This part carries a drone's stabilised camera head and hangs on rubber balls from the frame above. Datum: the upright pan axis; x forward, y left.

- Four corners at x ±70, y ±77.5 mm. Each has three balls with 8 mm necks, 14 mm from the corner's centre, at −80°, 0° and 80° from the outward x direction.
- A 6 mm safety pin hangs through each corner's centre with a 12 mm washer below. It must not touch in flight, and must catch if the balls fail.
- The pan motor, 40 mm across, passes through the middle. Its housing sits on top, with four M2.5 screws at 45° on a 55 mm circle.
- A control box, 58 × 36 mm, lies on top at x −5, y −54 mm, and needs tying down.
- Hanging mass 1.9 kg, up to 2 g.
- 1,000 a year.

Everything that this part meets lies in one plane, so it is a flat plate, laser-cut from 2 mm 6061-T6. That needs no tool at 1,000 a year.

Round pads of 22 mm radius surround the corners and hold the 8 mm ball holes. Each pad has a 9.5 mm hole in its centre. The 6 mm pin has 1.75 mm of free way all round, and the 12 mm washer can't pass.

The middle has a 43 mm hole for the motor. The plate narrows to 88 mm there, which leaves 45 mm of metal beside the hole. At 2 g the load is 37 N over a 155 mm span: 37 × 155 / 4 = 1,430 N mm on 30 mm³, or 48 MPa. That is low for this alloy.

Two 40 × 20 mm windows save weight between the load's paths to the corners. Two slots beside the control box take cable ties, which run round the plate's edge.

The model, in CadQuery:

```python
"""Gimbal plate."""

import math
import cadquery as cq

CLEAR = {2.2: 2.5, 2.5: 2.9, 3: 3.4, 4: 4.5}


def polar(r, angle):
    return r * math.cos(math.radians(angle)), r * math.sin(math.radians(angle))


def shifted(at, by, angle):
    return tuple(a + b for a, b in zip(at, polar(by, angle)))


def ring(r, count, first=0):
    return [polar(r, first + 360 * k / count) for k in range(count)]


def both(points):
    """An outline from its half with y > 0."""
    return [*points, *((x, -y) for x, y in reversed(points) if y)]


RAIL_Y = 77.5
PLATE_T = 2
MOUNT_X = 135
MOUNT_PAD = 70
MOUNT_PAD_R = 22
MOUNT_HALF = 72
PADS = [(MOUNT_PAD, RAIL_Y), (MOUNT_PAD, -RAIL_Y)]
BALLS = [shifted(pad, 14, angle) for pad in PADS for angle in (-80, 0, 80)]
BALL_NECK, TIES = 8, (116, 153)
DROP_WAY = 9.5
GM_ROOM = 43
PAN_FLANGE_SCREWS = ring(27.5, 4, 45)

pads = (
    cq.Workplane("XY")
    .rarray(2 * MOUNT_PAD, 2 * RAIL_Y, 2, 2)
    .circle(MOUNT_PAD_R)
    .extrude(PLATE_T)
)
windows = (
    cq.Workplane("XY")
    .rarray(1, 104, 1, 2)
    .rect(40, 20)
    .extrude(PLATE_T)
    .edges("|Z")
    .fillet(8)
)

plate = (
    cq.Workplane("XY")
    .polyline(both([(-44, 30), (-MOUNT_PAD, 62), (-MOUNT_PAD, MOUNT_HALF), (MOUNT_PAD, MOUNT_HALF), (MOUNT_PAD, 62), (44, 30)]))
    .close()
    .extrude(PLATE_T)
    .union(pads)
    .edges("|Z")
    .filter(lambda e: abs(e.Center().y) < RAIL_Y - 1)
    .fillet(4)
    .cut(windows)
)
plate = (
    plate.faces(">Z")
    .workplane(origin=(0, 0, 0))
    .pushPoints([(x - MOUNT_X, 37.6 - MOUNT_HALF) for x in TIES])
    .slot2D(9, 3.4)
    .cutThruAll()
)
plate = (
    plate.faces(">Z")
    .workplane(origin=(0, 0, 0))
    .hole(GM_ROOM)
    .pushPoints(PAN_FLANGE_SCREWS)
    .hole(CLEAR[2.5])
)
for d, places in ((BALL_NECK, BALLS), (DROP_WAY, PADS)):
    plate = (
        plate.faces(">Z")
        .workplane(origin=(0, 0, 0))
        .pushPoints([(s * x, y) for s in (1, -1) for x, y in places])
        .hole(d)
    )

result = plate
```
